Four quadcopter arms are clamped between two plates; this is the upper one, and the circuit boards stand on it. Datum: its underside at the middle of the rotor pattern; x left, y aft, in mm.
- The arms' axes start at (0, ±7), 41° to x. Cover them to 74 along, from 7 on the axis's side nearer y 0 to 13.5 on the other.
- M3 clamping screws pass at (±19, ±36), (±44.0, ±56.9) and (±28.5, ±29.1).
- Boards stand on M3 × 25 screws from below, at (±15.25, ±15.25). Their lock nuts end 24.5 above the datum, and at least 1 of screw must show.
- Cable clamps have pins, 2.1 across and 2 long, at (±48.9, ±59.3) and (±41.0, ±52.5).
- Motor leads cross the lobes, and a capacitor is glued on from y 32 aft, so the top stays closed there.
- Each arm is pushed up with 38 N, 212 along.
- 5,000 a year.

Clamping is this plate's main work, so it covers little beyond the arm roots and the boards' screws: an X of four lobes, about 120 × 130 mm. It is routed from 3 mm 6061-T6 sheet and anodised.

An M3 × 25 screw seated on the underside would show only 0.5 mm above its lock nut. I sink the heads 1.5 mm in 6 mm counterbores, and 2 mm shows.

Weight comes out from below. Pockets 2 mm deep lie over each arm root and at the front and rear of the middle. They leave a 1 mm skin, so leads and capacitor rest on a closed face. In the middle nothing needs support, and a 20 × 30 mm window goes right through.

The clamps' pins get 2.4 mm holes, 0.15 mm of play all round, which lets moulded pins drop in. Pockets and counterbores all open downward, so they are cut from one side.

The model, in build123d:

```python
"""Mid plate."""

import math
from build123d import *

UP = (Align.CENTER, Align.CENTER, Align.MIN)
SIDES = (1, -1)
CORNERS = ((1, -1), (-1, -1), (-1, 1), (1, 1))  # front left, front right, rear right, rear left
M3_CLEAR = 3.2
PLAY = 0.15
ARM_ANGLE = 41
ARM_START = 7
ARM_W = 14
ROOT_WIDE = 13.5
ROOT_END = 74
ROOT_OUT = 44
PLATE_T = 3
WAIST_HALF = 28
MID_POST = (19, 36)
CLAMP_AT = 66
CLAMP_SCREW = 8.8
CLAMP_PEGS = (5.2, 7.4)
PEG_D = 2.1
ARM_SCREW = (36, -2)
ROOT_WINDOW_AT, ROOT_WINDOW, POCKET_DEPTH = (50, 2.8), (17, 12, 3.5), 2  # in arm and plates, against the metal's weight
MIDDLE_WINDOW = (20, 30, 6)
STACK = 30.5  # standard board pattern
STACK_SINK = 1.5


def sin(degrees):
    return math.sin(math.radians(degrees))


def cos(degrees):
    return math.cos(math.radians(degrees))


def on_arm(along, across=0):
    """A place on the rear left arm, in the frame's x and y."""
    return along * cos(ARM_ANGLE) - across * sin(ARM_ANGLE), ARM_START + along * sin(ARM_ANGLE) + across * cos(ARM_ANGLE)


def four(x, y):
    return [(sx * x, sy * y) for sx, sy in CORNERS]


def both_sides(half):
    """An outline from its left half."""
    return half + [(-x, *rest) for x, *rest in reversed(half) if x]


def outline(corners):
    """A face through (x, y) or (x, y, corner radius)."""
    points, bends = [Vector(c[0], c[1]) for c in corners], []
    for k, (here, corner) in enumerate(zip(points, corners)):
        back, on = (points[k - 1] - here).normalized(), (points[(k + 1) % len(points)] - here).normalized()
        radius, half = corner[2] if len(corner) > 2 else 0, math.radians(back.get_angle(on)) / 2
        run = radius / math.tan(half)
        bends.append((here + back * run, here + (back + on).normalized() * (radius / math.sin(half) - radius) if radius else here, here + on * run))
    edges = []
    for (start, middle, end), following in zip(bends, bends[1:] + bends[:1]):
        if (end - start).length > 1e-6:
            edges.append(Edge.make_three_point_arc(start, middle, end))
        edges.append(Edge.make_line(end, following[0]))
    face = Face(Wire(edges))
    return face if face.normal_at().Z > 0 else -face


MID_POSTS = four(*MID_POST)
CLAMP_SCREWS, ARM_SCREWS = four(*on_arm(CLAMP_AT, CLAMP_SCREW)), four(*on_arm(*ARM_SCREW))
STACK_SCREWS = four(STACK / 2, STACK / 2)
ROOT_WINDOWS = [Location((x, y), math.copysign(ARM_ANGLE, x * y)) for x, y in four(*on_arm(*ROOT_WINDOW_AT))]
ROOT_CORNER = (ROOT_OUT - ARM_START - ROOT_WIDE * cos(ARM_ANGLE)) / sin(ARM_ANGLE)  # along the arm, where its outer edge meets the root's
WAIST_CORNER = (WAIST_HALF - ARM_W / 2 * sin(ARM_ANGLE)) / cos(ARM_ANGLE)
LOBE = [(*on_arm(WAIST_CORNER, -ARM_W / 2), 8), (*on_arm(ROOT_END, -ARM_W / 2), 2), (*on_arm(ROOT_END, ROOT_WIDE), 3), (*on_arm(ROOT_CORNER, ROOT_WIDE), 4)]
FRONT_LOBE = [(x, -y, r) for x, y, r in reversed(LOBE)]

pegs = [place for side in SIDES for place in four(*on_arm(CLAMP_AT + side * CLAMP_PEGS[0], CLAMP_PEGS[1]))]
with BuildPart() as plate:
    with BuildSketch():
        add(outline(both_sides(FRONT_LOBE + LOBE)))
        RectangleRounded(*MIDDLE_WINDOW, mode=Mode.SUBTRACT)
    extrude(amount=PLATE_T)
    with BuildSketch():  # pockets in the underside
        with Locations(*ROOT_WINDOWS):
            RectangleRounded(*ROOT_WINDOW)
        with Locations((0, MID_POST[1] - 4), (0, 4 - MID_POST[1])):
            RectangleRounded(22, 15, 3.5)
    extrude(amount=POCKET_DEPTH, mode=Mode.SUBTRACT)
    with Locations(*MID_POSTS, *CLAMP_SCREWS, *ARM_SCREWS, *STACK_SCREWS):
        Hole(M3_CLEAR / 2)
    with Locations(*STACK_SCREWS):
        Cylinder(3, STACK_SINK, align=UP, mode=Mode.SUBTRACT)
    with Locations(*pegs):
        Hole(PEG_D / 2 + PLAY)

result = plate.part
```
